Inside a three-way valve's 104 mm ball, this piece forms the L-shaped passage from a 64 mm side port to a 63.5 mm port below, with at least 60 mm clear. From the ball's centre, the finished ball has flats 48 mm above and 38 mm below, and a slot across the top, parallel to the side port, 12.5 mm wide, 1.5 mm off centre and with its floor at 39.5 mm; an outer layer about 3.5 mm thick is moulded over this piece and must fill every space left in it, so that no liquid is trapped. The ball is squeezed with about 4 kN at 8 bar and 50 °C in farm chemicals, no moulded section may pass about 6.5 mm, and 6,000 are needed a year.

A solid ball would be several times too thick to mould, so this first shot takes up its bulk in thin sections. It is talc-filled polypropylene, which stands the chemicals. The passage is a tube with a wall of about 4 mm. Its side bore is 64 mm and ends in a hollowed back, 5.5 mm thick here; the lower bore narrows to 62.4 mm, as the cores that form the two bores need draft.

Round the tube stand upright fins, 3.4 mm thick at the equator with 3 mm gaps, which widen up and down so that the two mould halves draw off. They leave the outer layer only thin gaps to fill. The fins end on a sphere of 97 mm, 3.5 mm inside the finished ball, and the flats are set in by the same amount. Under the stem's slot the fins are cut back by 3 mm, so that the slot too gets a skin.

The part in FreeCAD (millimetres):

```python
"""Ball core. The first shot: the L passage as a finned tube."""

from math import asin, degrees, radians, sqrt, tan

import FreeCAD as App
import Part
from FreeCAD import Vector

DRAFT = 0.6
SLOPE = tan(radians(DRAFT))
BORE_R = 32  # at the side bore's mouth; both bores narrow inward
BALL_R, BALL_TOP, BALL_BOTTOM, BALL_BACK, MOUTH_EDGE_R = 52, 48, 38, 9, 1.5
BALL_SKIN = 3.5
BALL_TUBE = 4
FIN_GAPS = 10
FIN_GAP = 3
FIN_PITCH = 6.4
CORE_FACE = BALL_BOTTOM - BALL_SKIN
SLOT_FLOOR, SLOT_PLAY = 39.5, 0.25
BLADE = 12
BLADE_OFFSET = 1.5  # off centre, so that the ball goes in one way only


def post(radius, length, z=0, up=True):
    """A drafted round post or core pin, placed by its narrow end: it grows up, or else down."""
    radii = [radius, radius + SLOPE * length][::1 if up else -1]
    return Part.makeCone(*radii, length, Vector(0, 0, z if up else z - length))


def side_bore():
    """The ball's side opening, up to its rounded edge: it runs on to hollow the back."""
    edge_r = BORE_R + MOUTH_EDGE_R
    edge_x = sqrt((BALL_R - MOUTH_EDGE_R)**2 - edge_r**2)
    hollow_r = BALL_R - BALL_BACK
    back_r = BORE_R - SLOPE * 2 * edge_x
    back_x = sqrt(hollow_r**2 - back_r**2)
    inward = Vector(-1, 0, 0)
    bore = Part.makeCone(BORE_R, back_r, edge_x + back_x, Vector(edge_x, 0, 0), inward)
    hollow = Part.makeSphere(hollow_r, Vector(0, 0, 0), inward, degrees(asin(back_x / hollow_r)), 90, 360)
    return bore.fuse(hollow)


def ball_slot(wall=0):
    """Lies along the side opening, so that the ball floats onto the shut port's seat."""
    floor = SLOT_FLOOR - wall
    half = BLADE / 2 + SLOT_PLAY + wall
    half_top = half + SLOPE * BALL_R
    profile = Part.makePolygon([
        Vector(-BALL_R, BLADE_OFFSET - half, floor),
        Vector(-BALL_R, BLADE_OFFSET + half, floor),
        Vector(-BALL_R, BLADE_OFFSET + half_top, floor + BALL_R),
        Vector(-BALL_R, BLADE_OFFSET - half_top, floor + BALL_R),
        Vector(-BALL_R, BLADE_OFFSET - half, floor),
    ])
    return Part.Face(profile).extrude(Vector(2 * BALL_R, 0, 0))


def ball_blank(stock=0):
    """The bored sphere, with stock on its outside."""
    flats = Part.makeBox(
        4 * BALL_R, 4 * BALL_R, BALL_TOP + BALL_BOTTOM + 2 * stock,
        Vector(-2 * BALL_R, -2 * BALL_R, -BALL_BOTTOM - stock),
    )
    return (
        Part.makeSphere(BALL_R + stock)
        .common(flats)
        .cut(post(BORE_R - 0.8, BALL_R, up=False))
        .cut(side_bore())
    )


def fin_gap(x):
    """A gap across the ball, narrowest at mid-height and drafted both ways."""
    half = FIN_GAP / 2
    half_end = half + SLOPE * BALL_R
    profile = Part.makePolygon([
        Vector(x - half_end, -BALL_R, -BALL_R),
        Vector(x + half_end, -BALL_R, -BALL_R),
        Vector(x + half, -BALL_R, 0),
        Vector(x + half_end, -BALL_R, BALL_R),
        Vector(x - half_end, -BALL_R, BALL_R),
        Vector(x - half, -BALL_R, 0),
        Vector(x - half_end, -BALL_R, -BALL_R),
    ])
    return Part.Face(profile).extrude(Vector(0, 2 * BALL_R, 0))


tube_r = BORE_R + BALL_TUBE
tube = Part.makeCylinder(tube_r, 2 * BALL_R, Vector(BALL_R, 0, 0), Vector(-1, 0, 0))
gaps = (
    Part.makeCompound([fin_gap((i - (FIN_GAPS - 1) / 2) * FIN_PITCH) for i in range(FIN_GAPS)])
    .cut(tube)
    .cut(post(tube_r - 0.8, BALL_R, z=-BALL_R))
)
beyond_face = Part.makeBox(
    BALL_R, 4 * BALL_R, 4 * BALL_R,
    Vector(CORE_FACE, -2 * BALL_R, -2 * BALL_R),
)

result = (
    ball_blank(-BALL_SKIN)
    .cut(beyond_face)
    .cut(gaps)
    .cut(ball_slot(BALL_SKIN - 0.5))
)
Part.show(result)
```
